I need the removable half of a tube clamp for a drone's landing gear. With the tube's axis as datum: the tube is aluminium, 40 mm outside, 2 mm wall. The fixed half of the clamp is 70 mm wide and 36 mm long. Its flat face lies 0.5 mm below the axis, with M6 threads 28 mm to each side, 14 mm deep.

The screws are socket heads, M6 x 20, with 10 mm heads, tightened to 3.5 N m. The clamp must squeeze the tube before the halves touch, with 1 mm left between them.

At the hub the tube hangs in this part, and the worst pull is 700 N away from the fixed half. Mechanics take it off to change a bent leg. It gets wet with spray and is hosed. Quantity: 1,200 a year, twelve to a drone.

The section is the same all along, so it is an extrusion in 6061, sawn to 36 mm to match the other half and drilled in a jig.

An arch 4 mm thick follows the tube, and a flat flange 8 mm thick runs out on each side to the full 70 mm. The flange is thicker because it bends between screw and arch; the arch mostly pulls. Each screw carries 350 N of the load.

The underside starts 0.5 mm above the axis, which gives the asked gap of 1 mm. The flange's thickness also suits the screw: 20 - 8 - 1 leaves 11 mm in the thread, nearly twice its diameter, and it does not bottom.

The 6.6 mm holes stand 28 mm out. There the screw's head clears the arch by about 0.6 mm, so it sits flat without a counterbore.

CAD program (build123d, mm):

```python
"""Clamp cap."""

from build123d import *

CLEAR = {3: 3.4, 4: 4.5, 5: 5.5, 6: 6.6, 8: 9, 10: 11}
LEG_D = 40
SADDLE_L = 36
SADDLE_PITCH = 56
SADDLE_W = 70
SADDLE_GAP = 1
CAP_T = 8
SIDES = (-1, 1)


def facing(at, way, x=None):
    """A place whose z axis points that way."""
    return Plane(origin=at, z_dir=way, x_dir=x).location


def rod(d, z0, z1):
    return Solid.make_cylinder(d / 2, abs(z1 - z0), Plane.XY.offset(min(z0, z1)))


def drillings(d, depth, places):
    """Holes that enter at each place against its z axis."""
    return [at * rod(d, 0, -depth) for at in places]


def cap_section():
    with BuildSketch() as section:
        Circle(LEG_D / 2 + 4)
        with Locations((0, SADDLE_GAP / 2)):
            Rectangle(SADDLE_W, SADDLE_W, align=(Align.CENTER, Align.MIN), mode=Mode.INTERSECT)
            RectangleRounded(SADDLE_W, CAP_T, 2, align=(Align.CENTER, Align.MIN))
        Circle(LEG_D / 2, mode=Mode.SUBTRACT)
    return section.sketch


def clamp_holes(y, way):
    return [facing((s * SADDLE_PITCH / 2, y, 0), (0, way, 0)) for s in SIDES]


CAP_SCREWS = clamp_holes(SADDLE_GAP / 2 + CAP_T, 1)

with BuildPart() as part:
    with BuildSketch():
        add(cap_section())
    extrude(amount=SADDLE_L / 2, both=True)
    add(drillings(CLEAR[6], CAP_T, CAP_SCREWS), mode=Mode.SUBTRACT)

result = part.part
```
